A coating head stands out from an upright backplate on a steel bed, 200 mm wide and 25 mm thick. The bed alone is too limber, and its two M10 screws have little leverage: they enter its rear edge only 12.5 mm above its underside. We want a rib under it.

Distances are from the bed's underside and the backplate's front face. The bed's rear end lies in a seat milled 3 mm deep in that face. The seat ends level with the bed's underside, so a rib below it meets the face itself. The head weighs about 57 kg, estimated, and the film pulls down with up to 45 N, so take 610 N acting 175 mm out. A terminal box hangs under the bed from 285 mm outward. Between the cheek screws' heads and a cable hole there is a clear lane 29 mm wide, near the bed's middle. Below the bed 170 mm are free.

The rib becomes one piece with the bed and must bear on the backplate. Ink may drip on it. There are four heads on each machine, so 24 a year.

The load is a moment at the backplate, so the rib is deepest there. It is plasma-cut from 20 mm S235 plate, welded under the bed and nickel-plated with it. Its rear edge is milled in one setting with the bed's and 3 mm short of it, the depth of the bed's seat, so that both bear.

- **Depth at the rear:** 130 mm. The head now tips about a point 142.5 mm below the screws instead of 12.5. Their pull falls from 610 x 175 / 12.5 = 8.5 kN to 610 x 175 / 142.5 = 0.75 kN.
- **Stiffness:** at the backplate the bed alone has 200 x 25³ / 12 = 0.26 million mm⁴. With the rib it is a T of 14 million.
- **Taper:** the lower edge runs level for 40 mm, then rises to leave 25 mm at the front, since the moment falls off outward.
- **Length:** 265 mm, which ends 20 mm short of the terminal box.
- **Thickness:** 20 mm fits the 29 mm lane between screw heads and cable.

The model, in build123d:

```python
"""Head rib. Its rear edge is milled in one setting with the bed's, 3 short of it; stock is what the blank has there.

The backplate's front face is at y = 465, and the bed's underside at z = -87.
"""

from build123d import *

WALL = 465
BED_TOP = -62
BED_T = 25
RIB_T, RIB_H = 20, 130
X = Vector(1, 0, 0)
Y = Vector(0, 1, 0)


def outline(corners):
    """A polygon through (u, v), or (u, v, radius) where the corner is round."""
    points = [corner[:2] for corner in corners]
    if sum(a[0] * b[1] - a[1] * b[0] for a, b in zip(points, points[1:] + points[:1])) < 0:
        points.reverse()
    with BuildSketch(mode=Mode.PRIVATE) as sketch:
        Polygon(*points, align=None)
        for u, v, radius in (corner for corner in corners if len(corner) == 3):
            fillet(sketch.vertices().sort_by_distance((u, v, 0))[0], radius)
    return sketch.sketch


def across(axis):
    return Plane.YZ if axis == X else Plane.XZ if axis == Y else Plane.XY


def prism(axis, sketch, start, end, mode=Mode.ADD):
    """Extrudes a sketch along an axis."""
    extrude(sketch.moved(Pos(axis * min(start, end)) * across(axis).location), abs(end - start), dir=axis, mode=mode)


stock = 0

top, rear = BED_TOP - BED_T, WALL + stock
with BuildPart() as rib:
    prism(X, outline([(200, top), (rear, top), (rear, top - RIB_H), (WALL - 40, top - RIB_H), (200, top - 25)]), -RIB_T / 2, RIB_T / 2)

result = rib.part
```
